In the nose of a drone's body, a cross frame ties the thin outer skin to the floor, and two 1.9 kg battery packs stand 0.5 mm behind it, from 6 to 94 mm above the floor's underside and out to 65 mm each side. With heights from that underside and widths from the centreline, it takes the end tabs of the 4 mm floor (40 mm wide), of two 3 mm girders at 79.5 mm (20 mm high, centred at +17) and of two 4 mm rails at 28 mm (from -15 to -5); cooling air arrives at -15 in the middle, the hatch's frame passes at +75, and a 20 mm wide tape lies inside the skin along the belly. The skin is about 176 mm wide inside here, a hard landing loads the packs to 5.5 g, 205 N in all, and 40 frames are needed a year.

The frame is flat and is joined to the inner structure by flat tabs, so it is laser-cut from 4 mm plywood, and its slots set the floor, girders and rails square to each other. Each slot is 0.2 mm larger than its tab, which leaves a 0.1 mm glue line all round.

The outline follows the skin at the frame's smaller face, so it fits although the nose tapers. A shallow notch 21 mm wide clears the tape on the belly.

The top edge stops just under the hatch's frame. A window 90 mm wide is open at the top and reaches down to +27. What remains below and beside it still stands in front of both packs, so the frame is also their forward stop. A 36 x 12 slot at -15 lets the cooling air through.

The part in build123d (millimetres):

```python
"""Nose frame. Heights are the aircraft's: the floor's underside lies at z = 253. The frame stands at y = -475 in the aircraft, but is drawn about y = 0."""

import math
from bisect import bisect
from functools import cache
from build123d import *

BOND = 0.1
THIN_PLY = 3
PLY = 4
STRIP = 20
POD = ((-575, 8, 263, 277, 270, 2, 2), (-571, 24, 251, 290, 269, 2, 2.2), (-560, 42, 239, 303, 266, 2, 2.6), (-548, 54, 232, 314, 264, 2.1, 3),
       (-500, 80, 224, 366, 274, 2.3, 3.8), (-440, 99, 221, 408, 288, 2.3, 4.8), (-360, 112, 219, 438, 302, 2.2, 5.7),
       (-290, 116, 218, 447, 308, 2.15, 6), (-125, 116, 218, 447, 308, 2.15, 6), (-60, 116, 218, 444, 308, 2.4, 6), (60, 113, 218, 424, 308, 3, 6),
       (160, 106, 218, 420, 308, 3, 5.5), (204, 96, 230, 416, 314, 3, 4), (230, 84, 246, 402, 320, 2.6, 3), (250, 68, 263, 390, 325, 2.2, 2.3),
       (262, 52, 276, 380, 328, 2, 2))
POD_WALL = 1.1
DRAFT = 3  # keel and crown lean off the parting
INLET_Z = 238
HATCH_SILL = (-472, 335)
HATCH_LAP = 7
NOSE_FRAME_Y = -475
FIREWALL_Y = 197
FLOOR_Z = 253
FLOOR_HALF = 78
FLOOR_TAB = 40
RAIL_X, RAIL_TAB = 28, (238, 248)
GIRDER_TAB = 20
GIRDER_TAB_Z = (270, 290)
GIRDER_X = FLOOR_HALF + THIN_PLY / 2
FAR = 1200  # beyond any piece
CUT = Mode.SUBTRACT


def about(middle, size):
    return middle - size / 2, middle + size / 2


def row_at(rows, y):
    """The row at y, on curves through the given rows that never overshoot them."""
    k = min(max(bisect([r[0] for r in rows], y) - 1, 0), len(rows) - 2)
    rate = lambda i: [(v - u) / (rows[i + 1][0] - rows[i][0]) for u, v in zip(rows[i], rows[i + 1])]
    slope = lambda i: [2 * p * q / (p + q) if p * q > 0 else 0 for p, q in zip(rate(max(i - 1, 0)), rate(min(i, len(rows) - 2)))]
    h = rows[k + 1][0] - rows[k][0]
    t = (y - rows[k][0]) / h
    return [(1 + 2 * t) * (1 - t) ** 2 * a + t * (1 - t) ** 2 * h * p + t * t * (3 - 2 * t) * b + t * t * (t - 1) * h * q
            for a, b, p, q in zip(rows[k], rows[k + 1], slope(k), slope(k + 1))]


@cache
def section_at(rows, y):
    """The row at y, with the lean of keel and crown that gives the draft where they slope."""
    row, ahead = row_at(rows, y), row_at(rows, y + 0.01)
    return *row[1:], *[math.tan(math.radians(DRAFT)) * (2 - 1 / math.hypot(1, (ahead[i] - row[i]) / 0.01)) for i in (2, 3)]


def hull_point(rows, y, angle):
    """On the left side, from the keel (angle 0) to the crown (180)."""
    half, keel, crown, mid, above, below, keel_lean, crown_lean = section_at(rows, y)
    out, up = math.sin(math.radians(angle)), -math.cos(math.radians(angle))
    full, high, lean = (above, crown - mid, crown_lean) if up > 0 else (below, mid - keel, keel_lean)
    r = (abs(out) ** full + abs(up) ** full) ** (-1 / full)
    return Vector(half * r * out, y, mid + r * up * (high - lean * half * r * out))


def hull_normal(rows, y, angle):
    point = hull_point(rows, y, angle)
    return (hull_point(rows, y + 0.02, angle) - point).cross(hull_point(rows, y, angle + 0.02) - point).normalized()


def under_hull(rows, y, angle, wall):
    """The point a wall's thickness inside, in the same section."""
    point, n = hull_point(rows, y, angle), hull_normal(rows, y, angle)
    inside = point - Vector(n.X, 0, n.Z) * (wall / (1 - n.Y ** 2))
    return inside if 0 < angle < 180 else Vector(0, y, inside.Z)


def outline(rows, y, wall=0):
    points = [under_hull(rows, y, angle, wall) for angle in range(0, 181, 5)]
    return Wire([Edge.make_spline([Vector(side * p.X, y, p.Z) for p in points], parameters=list(range(len(points)))) for side in (1, -1)])


def outline_face(rows, y, wall=0):
    """The section, laid flat for a sketch on Plane.XZ."""
    return Plane.XZ.offset(-y).to_local_coords(Face(outline(rows, y, wall)))


def frame_face(y, thick, top):
    """What fits the pod on both faces of a frame."""
    with BuildSketch() as face:
        add(min((outline_face(POD, v, POD_WALL + 1.5 * BOND) for v in about(y, thick)), key=lambda f: f.area))
        with Locations((0, top + FAR / 2)):
            Rectangle(FAR, FAR, mode=CUT)
        if y < FIREWALL_Y:
            with Locations((0, row_at(POD, y)[2])):
                Rectangle(STRIP + 1, 2 * (POD_WALL + 1.4), mode=CUT)  # over the keel strip
    return face.sketch


def girder_slots(z, spare=0):
    with GridLocations(2 * GIRDER_X - spare, 0, 2, 1), Locations((0, z)):
        Rectangle(THIN_PLY + 2 * BOND + spare, GIRDER_TAB + 2 * BOND, mode=CUT)


with BuildPart() as frame:
    with BuildSketch(Plane.XZ):
        add(frame_face(NOSE_FRAME_Y, PLY, HATCH_SILL[1] - HATCH_LAP - BOND))
        girder_slots(GIRDER_TAB_Z[0])
        with Locations((0, FLOOR_Z + PLY / 2)):
            Rectangle(FLOOR_TAB + 2 * BOND, PLY + 2 * BOND, mode=CUT)
        with Locations(*[(x, sum(RAIL_TAB) / 2) for x in (-RAIL_X, RAIL_X)]):
            Rectangle(PLY + 2 * BOND, RAIL_TAB[1] - RAIL_TAB[0] + 2 * BOND, mode=CUT)
        with Locations((0, INLET_Z)):
            SlotOverall(36, 12, mode=CUT)
        with Locations((0, HATCH_SILL[1])):
            RectangleRounded(90, 110, 20, mode=CUT)
    extrude(amount=PLY / 2, both=True)

result = frame.part
```
